This is the body of the right front steering knuckle of a 100 kg robot vehicle. Datum: the upright kingpin axis at axle height.

- Kingpin: an M10 screw clamps a journal tube and two 24 mm shims, 45 mm long together and centred on the axle's height.
- The arm's 25 mm boss turns on that journal. The arm, 20 mm square, comes from inboard. Steering: 40° each way.
- Stub axle: steel, 20 mm, with a 12 mm spigot. Its shoulder is 29 mm outboard.
- Tie rod: an M8 bolt 72.8 mm behind and 5.1 mm outboard. The ball's middle is 37.5 mm up; ball and spacer reach 10 mm below that.
- A light sensor bracket, 26 mm wide, sits on the outer face from 13 mm above the axle.
- Loads: 740 N upward at the wheel, 85 mm outboard; or 1.4 kN at the tie rod, when a kerb blocks the wheel near full lock.
- Three a year, outdoors.

One bent plate can do three jobs: hold the kingpin at both ends, carry the stub axle and form the steering lever. I take 5 mm S355, laser cut and bent to a C that opens inboard, so the arm can enter and swing 40° each way.

The upper leg's top is at 27.5 mm, just where the tie rod's spacer must stand. So that leg simply runs on rearward as the lever, with no joint to loosen.

The bends have a 7.5 mm inner radius. The legs stay flat to 16.5 mm from the kingpin, which supports the 24 mm shims fully.

The wheel's load puts 740 x 85 / 50 = 1.26 kN across each leg. The 32 mm wide web alone would then see about 140 MPa beside the stub axle; with the ribs described below it is about 25 MPa. The lever's 1.4 kN x 64 mm = 90 N m makes about 100 MPa in the upper leg. The ball's middle stands 12.5 mm above the middle of that leg, which adds up to 130 MPa. At 230 MPa the leg holds.

The web alone doesn't. It would pass the 90 N m on to the stub axle as a twist: 90,000 / (0.30 x 32 x 5²) = 375 MPa, and S355 yields at about 205 MPa in shear. So the C has two upright ribs, 5 mm thick and 14 mm deep, welded inside it from leg to leg, flush with the web's front and rear edges. They take the twist as 90 / 0.027 = 3.3 kN each. Even if the legs don't hold the ribs' ends stiffly, that bends each rib, 19 mm deep with the web, to no more than 3,330 x 22.5 / (5 x 19² / 6) = 250 MPa, and S355 yields at 355 MPa.

The ribs stay 2.4 mm clear of the arm's boss. Their inboard corners are clipped by 5 mm at the legs, so that the shims can slide in from behind. The left knuckle is the mirror image of this one, so I ask its designer for the same two ribs.

The kingpin's 10.2 mm holes are drilled in line after the ribs and the stub axle are welded in, as welding distorts the C. Zinc plating protects it.

CAD program (CadQuery, mm):

```python
"""Right clevis."""

import math
import cadquery as cq

LEFT, RIGHT = 1, -1
PLATE = 5
S355_BEND_R = 1.5 * PLATE
PIN_HOLE = 10.2
CLEVIS_GAP, CLEVIS_W, CLEVIS_WEB = 45, 32, 24
RIB_DEPTH, RIB_CLIP, RIB_LAP = 14, 5, 1  # the shims slide in past the clipped corners; the lap only joins the solids
CLEVIS_H = CLEVIS_GAP + 2 * PLATE
STUB_SPIGOT = 12
LEVER, ACKERMANN = 73, -4  # at the lock the inner wheel turns 40 degrees and the outer one 35


def wrap(plane, r, distance, s):
    """The outline of a band drawn round two circles, r at the origin and s at a distance along x."""
    cos = (r - s) / distance
    sin = math.sqrt(1 - cos**2)
    return (
        plane.moveTo(r * cos, -r * sin)
        .lineTo(distance + s * cos, -s * sin)
        .threePointArc((distance + s, 0), (distance + s * cos, s * sin))
        .lineTo(r * cos, r * sin)
        .threePointArc((-r, 0), (r * cos, -r * sin))
        .close()
    )


side = RIGHT

half, out = CLEVIS_H / 2, CLEVIS_WEB + PLATE
leg = CLEVIS_WEB - S355_BEND_R - 0.5

inside = (
    cq.Workplane("XY")
    .box(CLEVIS_WEB, CLEVIS_W, CLEVIS_GAP, centered=(False, True, True))
    .edges("|Y and >X")
    .fillet(S355_BEND_R)
)
knuckle = (
    cq.Workplane("XY")
    .box(out, CLEVIS_W, CLEVIS_H, centered=(False, True, True))
    .edges("|Y and >X")
    .fillet(S355_BEND_R + PLATE)
    .cut(inside)
)

# Two welded ribs take the lever's twist from the upper leg to the stub axle
edge, root, top, clip = CLEVIS_WEB - RIB_DEPTH, CLEVIS_WEB + RIB_LAP, CLEVIS_GAP / 2 + RIB_LAP, RIB_CLIP + RIB_LAP
for offset in (CLEVIS_W / 2, PLATE - CLEVIS_W / 2):
    rib = (
        cq.Workplane("XZ")
        .workplane(offset=offset)
        .polyline([(root, -top), (root, top), (edge + clip, top), (edge, top - clip), (edge, clip - top), (edge + clip, -top)])
        .close()
        .extrude(-PLATE)
    )
    knuckle = knuckle.union(rib)

lower_end = cq.Workplane("XY").workplane(offset=-half).circle(CLEVIS_W / 2).extrude(PLATE)
lever_plane = cq.Workplane("XY", origin=(0, 0, half - PLATE)).transformed(rotate=(0, 0, 90 + LEFT * ACKERMANN))
lever = wrap(lever_plane, leg, LEVER, 11).moveTo(LEVER, 0).circle(8.2 / 2).extrude(PLATE)
knuckle = knuckle.union(lower_end).union(lever)

knuckle = knuckle.cut(cq.Workplane("XY").circle(PIN_HOLE / 2).extrude(half, both=True))
knuckle = knuckle.cut(cq.Workplane("YZ").circle(STUB_SPIGOT / 2).extrude(out, both=True))
if side == RIGHT:
    knuckle = knuckle.mirror("YZ")

result = knuckle
```
